- Joins the ankle of a ski prosthesis to its shin; one per leg, 250 a year.
- Datum: ankle axis, heights along the shin.
- Ankle: 10 mm pin between bush flanges 32.2 mm apart. The beam's pocket leaves 14 mm below the axis and 13 mm behind it. Strut fork: the same pin and gap, 57 mm up, 5 mm ahead.
- Both pins stay fast in this part. Each has a flat at mid-length; a key reaches them from below and from behind.
- The fork's throat is 13 mm from its pin, reaching 12 mm above and 18 mm below it. The strut swings from 7° below square to the shin to 19° above.
- Steel pyramid on top: shank 22.04 mm, 21.04 mm below 94.5 mm, ending at 82 mm; tang 7.97 × 16 mm down to 69 mm; 6 mm cross pin at 89 mm. The shin's adapter seats round it on a 25 mm radius centred at 83 mm.
- Loads: 9.4 kN along the strut and the 490 N m of bending that it causes; 100 N m twist. Wet, −20 °C.

Two pins, a pressed pyramid and a spherical seat must line up in one piece. I turn a 39 mm blank of 7075-T6 with the dome and stepped socket, then mill the rest.

Flats bring the lower part to 32 mm, which fits between the bush flanges. The foot is rounded at 11.5 mm about the ankle, so it turns clear of the pocket. The front is necked above and below the fork pin, where the edges of the fork's throat swing in. At the upper neck, counting a 19 × 32 mm rectangle less the 8 × 20.4 mm slot for the tang, the modulus is (32 × 19³ − 20.4 × 8³) / (6 × 19) = 1,834 mm³ and 490 N m gives 490,000 / 1,834 = 267 MPa, under the alloy's yield of about 500.

The socket steps from 22 to 21 mm. Below it an 8 mm slot takes the tang and resists twist, and a 6 mm cross hole takes the pin. M5 set screws, one from below and one from behind, bear on the pins' flats.

The model, in OpenSCAD:

```openscad
// Upright.

$fn = 96;

ANKLE_Z = 37;
FORK_PIN = [-5, 57];  // from the ankle, across and along the shin
FOOT_HEIGHT = 120;
LEAD_IN = 0.5;
PIN = 10;
GRUB = 5;
EYE_WIDTH = 32;  // across the flats
DOME_R = 25;
STUD = 22;
STUD_LOW = 21;
SOCKET_STEP = 9.5;
SOCKET_FLOOR = -2;
TANG = 8;
TANG_END = -14;
TANG_SLOT = 20.4;
TANG_SLOT_R = 3.2;
STUD_PIN = [6, 35];  // diameter, length
STUD_PIN_Z = 6;
UPRIGHT_D = 39;
UPRIGHT_TOE = 11.5;
UPRIGHT_FLATS_TOP = 89;
DOME_Z = FOOT_HEIGHT - ANKLE_Z;
// Outline points: x, y and, where the corner is rounded, its radius
UPRIGHT_SIDE = [
    [-UPRIGHT_TOE, -UPRIGHT_TOE, UPRIGHT_TOE], [UPRIGHT_TOE, -UPRIGHT_TOE, UPRIGHT_TOE],
    [UPRIGHT_TOE, 17, 7], [22, 30], [22, 112],
    [-22, 112], [-22, 90], [-8, 73, 9], [-13.5, 61, 8], [-13.5, 52, 8],
    [-8.5, 39, 9], [-19, 24, 6], [-UPRIGHT_TOE, 11, 7]
];
SIDES = [-1, 1];
EPS = 0.01;

function unit(v) = v / norm(v);

// The points of one corner: the corner itself, or its tangent arc
function corner(before, here, after) =
    let (p = [here[0], here[1]])
    len(here) < 3 ? [p] :
    let (
        r = here[2],
        back = unit([before[0], before[1]] - p),
        on = unit([after[0], after[1]] - p),
        half = acos(back * on) / 2,
        centre = p + unit(back + on) * r / sin(half),
        start = p + back * r / tan(half) - centre,
        from = atan2(start[1], start[0]),
        sweep = (180 - 2 * half) * sign(cross(-back, on)),
        steps = ceil($fn * abs(sweep) / 360)
    )
    [for (i = [0:steps]) centre + r * [cos(from + sweep * i / steps), sin(from + sweep * i / steps)]];

// The face inside an outline
module outline(points) {
    n = len(points);
    polygon([
        for (k = [0:n - 1])
            each corner(points[(k + n - 1) % n], points[k], points[(k + 1) % n])
    ]);
}

// Profile points along the dome, from one height above its centre to another
function dome(low, high, centre = 0, steps = 24) =
    let (a = asin(low / DOME_R), b = asin(high / DOME_R))
    [for (i = [0:steps])
        let (angle = a + (b - a) * i / steps)
        [DOME_R * cos(angle), centre + DOME_R * sin(angle)]];

// A hole with its mouth at the origin; z points out of the work
module hole(d, depth, lead = 0) {
    translate([0, 0, -depth])
        cylinder(d = d, h = depth + EPS);
    if (lead > 0)
        translate([0, 0, -lead])
            cylinder(r1 = d / 2, r2 = d / 2 + lead + EPS, h = lead + EPS);
}

// A bore along y through a piece of that width, chamfered at both ends
module cross_bore(x, z, d, width, lead = LEAD_IN) {
    translate([x, 0, z])
        rotate([90, 0, 0]) {
            cylinder(d = d, h = width + 2 * EPS, center = true);
            for (side = SIDES)
                mirror([0, 0, side < 0 ? 1 : 0])
                    translate([0, 0, width / 2 - lead])
                        cylinder(r1 = d / 2, r2 = d / 2 + lead + EPS, h = lead + EPS);
        }
}

UPRIGHT_RIM = sqrt(pow(DOME_R, 2) - pow(UPRIGHT_D / 2, 2));
UPRIGHT_CROWN = sqrt(pow(DOME_R, 2) - pow(STUD / 2 + 1, 2));
UPRIGHT_OUTSIDE = [
    each dome(UPRIGHT_CROWN, UPRIGHT_RIM, DOME_Z),
    [UPRIGHT_D / 2, -UPRIGHT_TOE - EPS]
];
UPRIGHT_FLAT = [
    [EYE_WIDTH / 2, -20], [EYE_WIDTH / 2, UPRIGHT_FLATS_TOP, 6.5],
    [26, UPRIGHT_FLATS_TOP + 7], [26, -20]
];
// From the floor up to the mouth
UPRIGHT_SOCKET = [
    [STUD_LOW / 2, DOME_Z + SOCKET_FLOOR],
    [STUD_LOW / 2, DOME_Z + SOCKET_STEP],
    [STUD / 2, DOME_Z + SOCKET_STEP + LEAD_IN],
    [STUD / 2, DOME_Z + UPRIGHT_CROWN - LEAD_IN],
    [STUD / 2 + LEAD_IN, DOME_Z + UPRIGHT_CROWN]
];

module upright() {
    difference() {
        intersection() {
            rotate_extrude($fn = 192)
                polygon([
                    [0, DOME_Z + SOCKET_FLOOR],
                    each UPRIGHT_SOCKET,
                    each UPRIGHT_OUTSIDE,
                    [0, -UPRIGHT_TOE - EPS]
                ]);
            rotate([90, 0, 0])
                linear_extrude(2 * UPRIGHT_D, center = true)
                    outline(UPRIGHT_SIDE);
        }

        // Flats
        rotate([90, 0, 90])
            linear_extrude(2 * UPRIGHT_D, center = true)
                for (side = SIDES)
                    mirror([side < 0 ? 1 : 0, 0])
                        outline(UPRIGHT_FLAT);

        // Tang slot
        translate([0, 0, DOME_Z + TANG_END])
            linear_extrude(SOCKET_FLOOR - TANG_END + EPS)
                offset(r = TANG_SLOT_R)
                    square([TANG - 2 * TANG_SLOT_R, TANG_SLOT - 2 * TANG_SLOT_R], center = true);

        // Stud pin
        translate([UPRIGHT_D / 2, 0, DOME_Z + STUD_PIN_Z])
            rotate([0, 90, 0])
                hole(STUD_PIN[0], UPRIGHT_D + EPS, LEAD_IN);

        // Ankle and fork pins
        for (at = [[0, 0], FORK_PIN])
            cross_bore(at[0], at[1], PIN, EYE_WIDTH);

        // Grub screws
        translate([0, 0, -UPRIGHT_TOE])
            rotate([180, 0, 0])
                hole(GRUB, UPRIGHT_TOE);
        translate([UPRIGHT_D / 2, 0, FORK_PIN[1]])
            rotate([0, 90, 0])
                hole(GRUB, UPRIGHT_D / 2 - FORK_PIN[0]);
    }
}

upright();
```
